- Cover for an electrical bay in a pump's round body (Ø292), which also carries the control panel.
- Datum: the pump's upright axis and the floor.
- It seats 103 mm from the axis on a gasket, in a recess 195 mm wide, from 39 to 196 mm high, with R14 corners. M5 threads lie 87.5 mm to each side, at 57 and 178 mm.
- The bay's opening is 160 mm wide, from 47 to 192 mm high. A choke inside reaches 134 mm from the axis between 69 and 94 mm high, and 124 mm down to 59 mm, within 30 mm of the middle.
- Panel: 151 × 57 × 1.5 mm. A 146 × 49 mm board lies 6.5 mm under the panel's outer face, on four M3 screws. Seen by the user, from the middle of the panel's top edge, they lie 69 and 24 mm to the left, both 48 mm down the slope, and 8 and 69 mm to the right, 8 and 34 mm down.
- The user stands about 1 m away, eyes at 1.6 m.
- Live parts behind: opening must need a key. Drips from above.
- Reach at most 235 mm from the axis; 500 a year.

The user looks down on the panel at about 55°, so it slopes at 45°, with its top edge 190.5 mm up. That needs a box on the curved shell. It reaches about 211 mm from the axis at its middle and 224 mm at its corners, and a chin slopes back under the panel to end it.

A356 sand casting gives this hollow shape with 4 mm walls, drafted sides and no costly tool at 500 a year. It is blasted; the seat is milled first, then the panel's recess and window on an angle plate.

The recess is 151.6 × 57.6 mm and 1.5 deep, so the panel lies flush. Four lugs, left standing in the window under it, are 5 mm thick and take the board's M3 screws.

The rim is 193 mm wide and leaves 1 mm of play round the recess. Four M5 socket screws are sunk and clamp 4 mm of metal, so the cover opens only with a key.

The model, in CadQuery:

```python
"""Console cover."""

import math
import cadquery as cq

Z_COLLAR = 196
BODY_R = 146
SEAT_U = 103
RECESS_HALF, RECESS_Z, RECESS_R = 97.5, 39, 14
BAY_HALF = 80
BAY_Z = 47
PAD_STOCK = 2
CAST_FILLET = 3
CORE_DRAFT = 1.5
COVER_GAP, COVER_WALL, COVER_EDGE, COVER_DRAFT = 1, 4, 2.5, 1
COVER_SCREWS = [(t, z) for t in (-87.5, 87.5) for z in (57, 178)]
COVER_SCREW_D = 5.5
COVER_HEAD_U, COVER_HEAD_D = 107, 11
SHELL_BEVEL = (112, 45)  # under the cover: distance from the axis at its foot, and its slope in degrees
BOX_CORNER, BOX_ROOT, BOX_DRAFT = 4, 6, 3
CONSOLE_U, CONSOLE_HALF, CONSOLE_Z = 213, 79.5, 112
KEYPAD_U, KEYPAD_Z, KEYPAD_SLOPE = 168, 190.5, 45
KEYPAD_W, KEYPAD_H, FASCIA_T = 151, 57, 1.5
KEY_BOARD_DEPTH = 6.5
KEY_BOARD_LUGS, LUG_W = {(8, -8): (0, 1), (-69, -48): (-1, -1), (-24, -48): (0, -1), (69, -34): (1, 0)}, 7  # screws, and the way from each to the window's edge
BACK = (0, 1, 0)


def sloped(x, z, slope):
    """A plane through (x, z) that leans outward by the slope, in degrees."""
    angle = math.radians(slope)
    return cq.Plane((x, 0, z), BACK, (math.sin(angle), 0, math.cos(angle)))


def below(plane, inset=0):
    """All that lies under a plane."""
    return cq.Workplane(plane).workplane(offset=inset).rect(500, 500).extrude(-300)


def above(plane, inset=0):
    """All that lies over a plane."""
    return cq.Workplane(plane).workplane(offset=inset).rect(500, 500).extrude(300)


def drum(radius):
    """The round body, with its seam at the back."""
    return cq.Workplane("XY").circle(radius).extrude(Z_COLLAR).rotate((0, 0, 0), (0, 0, 1), 180)


def box_plan(back, root, front, half):
    """The console's box, seen from above, at full height."""
    points = [(back, -root), (front, -half), (front, half), (back, root)]
    return cq.Workplane("XY").polyline(points).close().extrude(Z_COLLAR)


def outside_corners(part):
    """The sharp convex edges of a solid."""
    corners = []
    for edge in part.Edges():
        faces = edge.ancestors(part, "Face").Faces()
        if len(faces) == 2:
            middle = edge.positionAt(0.5)
            a, b = (f.normalAt(middle) for f in faces)
            if a.getAngle(b) > math.radians(10) and not part.isInside(middle + (a - b).normalized() * 0.05):
                corners.append(edge)
    return corners


keypad = sloped(KEYPAD_U, KEYPAD_Z, KEYPAD_SLOPE)
# The face under the keypad's lower edge; the console lies above it.
console_chin = cq.Plane(keypad.toWorldCoords((0, -KEYPAD_H - 5.5, 0)), BACK, keypad.yDir)
# The slope under a cover; the cover lies above it.
bevel_plane = sloped(SHELL_BEVEL[0], RECESS_Z, -SHELL_BEVEL[1])
drop = math.tan(math.radians(BOX_DRAFT))

# The outside of the cover, drafted along x
edge = RECESS_HALF - COVER_GAP
front = CONSOLE_U + 10
root = CONSOLE_HALF + (front - SEAT_U) * math.tan(math.radians(BOX_DRAFT / 2))
rim_z = (RECESS_Z + COVER_GAP, Z_COLLAR - COVER_GAP)
rim = (
    cq.Workplane("YZ", origin=(SEAT_U, 0, sum(rim_z) / 2))
    .sketch()
    .rect(2 * edge, rim_z[1] - rim_z[0])
    .vertices()
    .fillet(RECESS_R - COVER_GAP)
    .finalize()
    .extrude(CONSOLE_U + 15 - SEAT_U, taper=COVER_DRAFT)
)
# all that lies under the box
under = (
    below(cq.Plane((CONSOLE_U, 0, CONSOLE_Z), BACK, (-drop, 0, 1)))
    .union(below(console_chin))
    .cut(drum(BODY_R))
)
blank = (
    drum(BODY_R)
    .union(box_plan(SEAT_U, root, front, CONSOLE_HALF))
    .edges("|Z")
    .filter(lambda e: 0 < e.Center().x < BODY_R)
    .fillet(BOX_ROOT)
    .intersect(rim)
    .cut(under)
    .cut(above(keypad))
    .edges("|Y")  # the keypad's lower edge
    .filter(lambda e: e.Center().x > BODY_R and CONSOLE_Z + 5 < e.Center().z < KEYPAD_Z)
    .fillet(BOX_CORNER)
)
rounded = [
    e
    for e in outside_corners(blank.val())
    if e.positionAt(0.5).x > SEAT_U + 0.1 and abs(e.positionAt(0.5).z - CONSOLE_Z) >= 6
]
blank = blank.newObject(rounded).fillet(COVER_EDGE).cut(below(bevel_plane))

# The hollow behind the cover, as its sand stands in the mould
back = SEAT_U - PAD_STOCK
wide, tip = CONSOLE_HALF - COVER_WALL, CONSOLE_U - COVER_WALL
console_room = (
    box_plan(back, wide + (tip - back) * drop / 2, tip, wide)
    .cut(below(cq.Plane((tip, 0, CONSOLE_Z + COVER_WALL), BACK, (-drop, 0, 1))))
    .cut(above(keypad, -KEY_BOARD_DEPTH))
    .cut(below(console_chin, COVER_WALL))
)
mouth_z = (BAY_Z, Z_COLLAR - COVER_GAP - COVER_WALL)
mouth = (
    cq.Workplane("YZ", origin=(back, 0, sum(mouth_z) / 2))
    .rect(2 * BAY_HALF, mouth_z[1] - mouth_z[0])
    .extrude(CONSOLE_U - back, taper=CORE_DRAFT)
)
room = (
    drum(BODY_R - COVER_WALL)
    .cut(below(bevel_plane, COVER_WALL))
    .union(console_room)
    .intersect(mouth)
)
room = room.newObject(
    [e for e in outside_corners(room.val()) if e.positionAt(0.5).x > back + 0.1]
).fillet(CAST_FILLET)

# The seat takes four sunk screws
screws = (
    cq.Workplane("YZ", origin=(SEAT_U, 0, 0))
    .pushPoints(COVER_SCREWS)
    .circle(COVER_SCREW_D / 2)
    .extrude(COVER_HEAD_U - SEAT_U)
)
heads = (
    cq.Workplane("YZ", origin=(COVER_HEAD_U, 0, 0))
    .pushPoints(COVER_SCREWS)
    .circle(COVER_HEAD_D / 2)
    .extrude(CONSOLE_U)
)

fascia_seat = (
    cq.Workplane(keypad)
    .center(0, -KEYPAD_H / 2)
    .sketch()
    .rect(KEYPAD_W + 0.6, KEYPAD_H + 0.6)
    .vertices()
    .fillet(2)
    .finalize()
    .extrude(-FASCIA_T)
)

# Under the fascia, with lugs for the control board
half = KEYPAD_W / 2 - 2
window_depth = KEY_BOARD_DEPTH + 0.5
keypad_window = (
    cq.Workplane("XY").center(0, -KEYPAD_H / 2).rect(2 * half, KEYPAD_H - 8).extrude(-window_depth)
)
for (x, y), way in KEY_BOARD_LUGS.items():
    lug = (
        cq.Workplane("XY")
        .center(x + way[0] * LUG_W, y + way[1] * LUG_W)
        .rect(*[LUG_W * (1 + 2 * abs(c)) for c in way])
        .extrude(-window_depth)
        .edges("|Z")
        .fillet(LUG_W / 2 - 0.1)
    )
    keypad_window = keypad_window.cut(lug)
keypad_window = (
    keypad_window.edges("|Z")
    .filter(
        lambda e: abs(e.Center().x) > half - 0.01
        or abs(e.Center().y + KEYPAD_H / 2) > KEYPAD_H / 2 - 4.01
    )
    .fillet(3)
)
keypad_window = cq.Workplane(obj=keypad_window.val().moved(keypad.location))

lug_holes = (
    cq.Workplane(keypad).pushPoints(list(KEY_BOARD_LUGS)).circle(3 / 2).extrude(-window_depth)
)

cover = (
    blank.cut(room)
    .cut(screws)
    .cut(heads)
    .cut(fascia_seat)
    .cut(keypad_window)
    .cut(lug_holes)
)

result = cover
```
